People will put a foot on the kiosk's base, and this rib has to carry it.

The rib stands in the corner between an upright steel tube, 60 mm in diameter, and the steel ring welded round its foot. The ring's top face is zero, and the ring reaches 25 mm out from the tube's wall. A weld runs round the tube in that corner. At 126.85 mm a plastic plate lies on top of the rib. The plate's hole leaves the first 1 mm beside the tube without support.

One rib may have to take the full 800 N, downward. It also stiffens the tube's foot against bending to front and rear. It is hidden under a cover, in the dry. We need 160 a year, four to a kiosk.

The rib is a flat piece of 6 mm S235, laser cut and welded to tube and ring.

Its height is exactly 126.85 mm, so the plastic plate rests on it. The plate sets the width at the top. I make it 14 mm, of which 13 mm lies under the plate. The contact is 13 x 6 = 78 mm², and 800 N gives 10 MPa, which ABS bears.

At the foot the rib is 22 mm wide, which leaves 3 mm of the ring for a weld round its end. The outer edge rises straight for 8 mm and then slopes in to the top.

A 5 x 5 mm cut at the inner corner clears the weld between tube and ring. The outline is flat and has no hand, so all four are the same piece.

CAD program (build123d, mm):

```python
"""Gusset, drawn lying flat: x runs out from the tube's wall, y up from the ring's top face, z through the thickness."""

from build123d import *

WALL = 3  # formed ABS
GLUE = 0.15
CASTOR_H = 66
BASE_T = 25
BASE_TOP = CASTOR_H + BASE_T
COVER_H = 149
TREAD_T = 12
FLANGE_T = 7
GUSSET_W, GUSSET_TOP, GUSSET_T = 22, 14, 6
TREAD_Z = BASE_TOP + COVER_H - WALL - GLUE - TREAD_T
GUSSET_H = TREAD_Z - BASE_TOP - FLANGE_T

with BuildPart() as gusset:
    with BuildSketch():
        Polygon((5, 0), (GUSSET_W, 0), (GUSSET_W, 8), (GUSSET_TOP, GUSSET_H), (0, GUSSET_H), (0, 5), align=None)
    extrude(amount=GUSSET_T)

result = gusset.part
```
